Two side plates, 64 mm apart, form a robot's forearm. Use one design, turned over about x for the second side: 40 a year. Datum: elbow axis, x toward the wrist.

- Elbow flange, outside one plate only: 20 mm spigot, four M5 on a 34 mm circle from 45°; heads must not stand proud inside.
- Wrist bearing, 21 mm across, lip inside: (375, 0).
- Motor at (-137.7, 32), M3 on a 31 mm square, shifting 3 mm along x; its 13 mm hub passes the plate. The other plate's motor passes this one at (-137.7, -32), 48 mm across at its brake, and shifts likewise.
- Cross pieces, M4: x = -60, 215, 288, y = ±5.5. Ties, M5: x = 36, 94, y = ±20.
- Circuit board, M3: x = -44, 24, y = ±22. Sensor, M3: (322, 0). Stop buffers, M4: (362, ±16.5).

Covers leave 35 mm above and below the axis, 60 mm from x = -180 to -90. The elbow drive gives 24 N m.

Since one plate must serve both sides, every hole shared across the arm lies on the centreline or in a pair about it. Only the motor sits off it, so that the two motors end up one above and one below.

I laser-cut 5 mm aluminium 6061 and machine the seats, slots and holes in one set-up, inner face up. That face takes the wrist bearing's lip and the countersinks for the elbow screws. Small parts screw into threads in the plate.

The beam is 56 mm high and rises to y = 56 round the motor. Three slots 30 mm high lighten it between the cross pieces. If one plate takes the whole 24 N m, the section left at a slot is 2,212 mm³ and the stress 11 MPa; at a pair of tie holes, the weakest place, they are 1,823 mm³ and 13 MPa.

The motor has four slotted screw holes and a 16 mm slot for its hub, each with 3 mm of travel, so the belt is tightened by sliding the motor.

CAD program (build123d, mm):

```python
"""Forearm plate. Both side plates are alike; the inner face is z = 0, and the plate lies above it."""

import math
from build123d import *

PITCH_RANGE = 100
JOINT_BOARD = (76, 52)
BOARD_INSET = 4
WRIST_BEARING = (12, 21, 5, 23, 1.1, 1.1)
LEAD, TIGHT = 0.5, 0.01  # lead-in chamfer of seats, spigots and shaft ends; an M7 bearing seat under its size
NEMA17 = (42, 31, 22, 2, 5, 24, 2)
PITCH_STOP = (21, 10, 4, 9)
PITCH_BUFFER = (10, 6, 4, 5)
SENSOR = (23, 8, 7.4, 16)  # length, width, height, screw behind the nose
ELBOW_PCD = 34
ELBOW_SPIGOT = 20
FORE_L = 375
CHEEK_T = 5
CHEEK_HALF = 28
CHEEK_WINDOWS = [(65, 44, 30), (151, 96, 30), (251, 48, 30)]
WRIST_MOTOR_AT = (-137.7, 32)
TENSION_SLOT = 3
BULKHEADS = (-60, 215, 288)
BULKHEAD_PITCH = 11
TIE_X = (36, 94)
TIE_Y = 20
FORE_BOARD_AT = (-10, 0)
THREADS = {3: (0.5, 5.5, 5.7, 1.65, 2.5, 3.4), 4: (0.7, 7, 7.6, 2.2, 3, 4.5), 5: (0.8, 8.5, 9.5, 2.75, 4, 5.5),
           6: (1, 10, 10.5, 3.3, 5, 6.6), 8: (1.25, 13, 14, 4.4, 6, 9)}
CLEAR = {d: row[5] for d, row in THREADS.items()}
SINK = 2.24  # a countersunk head across, in diameters
HIGH = (Align.CENTER, Align.CENTER, Align.MAX)


def polar(radius, angle):
    return radius * math.cos(math.radians(angle)), radius * math.sin(math.radians(angle))


def ring_of(pcd, count, start=0):
    return [polar(pcd / 2, start + 360 * k / count) for k in range(count)]


def moved(points, by):
    return [(x + by[0], y + by[1]) for x, y in points]


def corners(length, width):
    return [(x * length / 2, y * width / 2) for x in (-1, 1) for y in (-1, 1)]


def board_holes(size, at=(0, 0)):
    return moved(corners(size[0] - 2 * BOARD_INSET, size[1] - 2 * BOARD_INSET), at)


def stop_places(stop, buffer, toward, swing):
    """Where the two buffers stand that a stop arm meets when it has swung from its middle direction."""
    beside = math.degrees(math.asin((buffer[0] + stop[1]) / 2 / stop[0]))
    return [polar(stop[0], toward + side * (swing + beside)) for side in (-1, 1)]


ELBOW_SCREWS = ring_of(ELBOW_PCD, 4, 45)
PITCH_BUFFERS = moved(stop_places(PITCH_STOP, PITCH_BUFFER, 0, PITCH_RANGE), (FORE_L, 0))
WRIST_SENSOR = (FORE_L - 37 - SENSOR[3], 0)
WRIST_MOTOR_SCREWS = moved(corners(NEMA17[1], NEMA17[1]), WRIST_MOTOR_AT)
TIES = [(x, side * TIE_Y) for x in TIE_X for side in (-1, 1)]
FORE_BOARD_SCREWS = board_holes(JOINT_BOARD, FORE_BOARD_AT)
BULKHEAD_SCREWS = [(x, side * BULKHEAD_PITCH / 2) for x in BULKHEADS for side in (-1, 1)]


def holes(points, d, top, depth=None):
    """Holes down from the face at top; right through without a depth."""
    with Locations(*[(x, y, top) for x, y in points]):
        Cylinder(d / 2, depth or 400, align=HIGH, mode=Mode.SUBTRACT)


def facing(point, normal):
    return Plane(point, z_dir=normal).location


def cheek_outline():
    x, y = WRIST_MOTOR_AT
    with BuildSketch() as outline:
        Polygon((x + 29, -CHEEK_HALF), (FORE_L, -CHEEK_HALF), (FORE_L, CHEEK_HALF), (x + 50, CHEEK_HALF), (x + 27, y + 24),
                (x - 26, y + 24), (x - 26, y - 26), (x + 29, y - 26), align=None)
        fillet(outline.vertices().filter_by_position(Axis.X, x - 30, 0), 5)
        with Locations((FORE_L, 0)):
            Circle(CHEEK_HALF)
        for middle, length, width in CHEEK_WINDOWS:
            with Locations((middle, 0)):
                SlotOverall(length, width, mode=Mode.SUBTRACT)
        with Locations(WRIST_MOTOR_AT):
            SlotCenterToCenter(TENSION_SLOT, 16, mode=Mode.SUBTRACT)
    return outline.sketch


CHEEK_SEATS = {ELBOW_SPIGOT: [(0, 0)], WRIST_BEARING[1] - TIGHT: [(FORE_L, 0)]}
CHEEK_THREADS = {3: FORE_BOARD_SCREWS + [WRIST_SENSOR], 4: PITCH_BUFFERS}

with BuildPart() as plate:
    extrude(cheek_outline(), amount=CHEEK_T)
    with BuildSketch():
        with Locations(*WRIST_MOTOR_SCREWS):
            SlotCenterToCenter(TENSION_SLOT, CLEAR[3])
    extrude(amount=CHEEK_T, mode=Mode.SUBTRACT)
    for d, points in CHEEK_SEATS.items():
        with Locations(*[facing((x, y, 0), (0, 0, -1)) for x, y in points]):
            CounterSinkHole(d / 2, d / 2 + LEAD, counter_sink_angle=90)
    with Locations(*[facing((x, y, 0), (0, 0, -1)) for x, y in ELBOW_SCREWS]):
        CounterSinkHole(CLEAR[5] / 2, SINK * 5 / 2, counter_sink_angle=90)
    holes(BULKHEAD_SCREWS, CLEAR[4], CHEEK_T)
    holes(TIES, CLEAR[5], CHEEK_T)
    for d, points in CHEEK_THREADS.items():
        holes(points, d, CHEEK_T)

result = plate.part
```
